- Job: closes the rear of a small flapping module and takes its actuator's thrust, 0.7 N at 330 Hz, into the walls around it.
- Datum: the actuator's axis, with y across and z up.
- Side walls: inner faces at y ±1.24, outer faces at ±1.40, each with an opening 7.5 high and at least 0.22 wide.
- Decks: inner faces at z ±3.87, outer faces at ±4.03, each with a slot 1.0 long and 0.22 wide on the centreline.
- Behind: two tabs of the robot's centre frame enter at z ±2.37, each 0.9 wide and 0.16 thick.
- In front: an insulating strip lies flat on the plate. During gluing, two 0.4 mm pins pass through it at z ±1.05. Their holes must stay open to the air afterwards.
- Indoor air; 40 a year; every milligram counts.

Thrust has to reach four walls, so the plate enters all of them. Its sides run out to 2.8 mm over a height of 7.4 mm, which spreads the push along nearly the whole side wall. A 0.9 mm tab at top and bottom reaches 8.06 mm overall and ends flush with the decks.

It is laser-cut from 0.16 mm phenolic laminate, which fits the 0.22 mm openings with glue room. Corners that enter a slot have a 0.1 mm radius.

A window of 2 × 3.8 mm clears both pins, keeps their holes open and saves mass. It leaves posts 0.4 mm wide at the sides. Above and below it, slots of 1.0 × 0.22 mm take the centre frame's tabs, with 0.36 mm of web between slot and window.

The part in build123d (millimetres):

```python
"""Back plate. Takes the actuator's thrust into the side plates and the decks.

Drawn flat, with the actuator's axis through the origin: x here is the brief's y, y is its z, and the thickness runs forward from the rear face.
"""

from build123d import *

PLATE = 0.16
PLAY, END_PLAY = 0.06, 0.1  # glue room across and along a slot, half of it on each side of the tab
SLOT = PLATE + PLAY
LEAD_IN = 0.1  # radius on the corners that enter a slot
FRAME_WIDTH = 2.8
INSIDE = FRAME_WIDTH - 2 * PLATE
TAB = 0.9
SLOT_LENGTH = TAB + END_PLAY
DECK_Z = 3.95
DECK_TOP = DECK_Z + PLATE / 2
BULKHEAD_HEIGHT = 2 * DECK_Z - PLATE
BACK_HEIGHT, BACK_WINDOW = 7.4, (2, 3.8)
CROSS_Z = 2.45  # from the axis to the outer face of each of the centre frame's tabs

with BuildPart() as part:
    with BuildSketch():
        Rectangle(INSIDE, BULKHEAD_HEIGHT)
        RectangleRounded(TAB, 2 * DECK_TOP, LEAD_IN)
        RectangleRounded(FRAME_WIDTH, BACK_HEIGHT, LEAD_IN)
        Rectangle(*BACK_WINDOW, mode=Mode.SUBTRACT)
        with GridLocations(0, 2 * CROSS_Z - PLATE, 1, 2):
            Rectangle(SLOT_LENGTH, SLOT, mode=Mode.SUBTRACT)  # for the centre frame's tabs
    extrude(amount=PLATE)

result = part.part
```
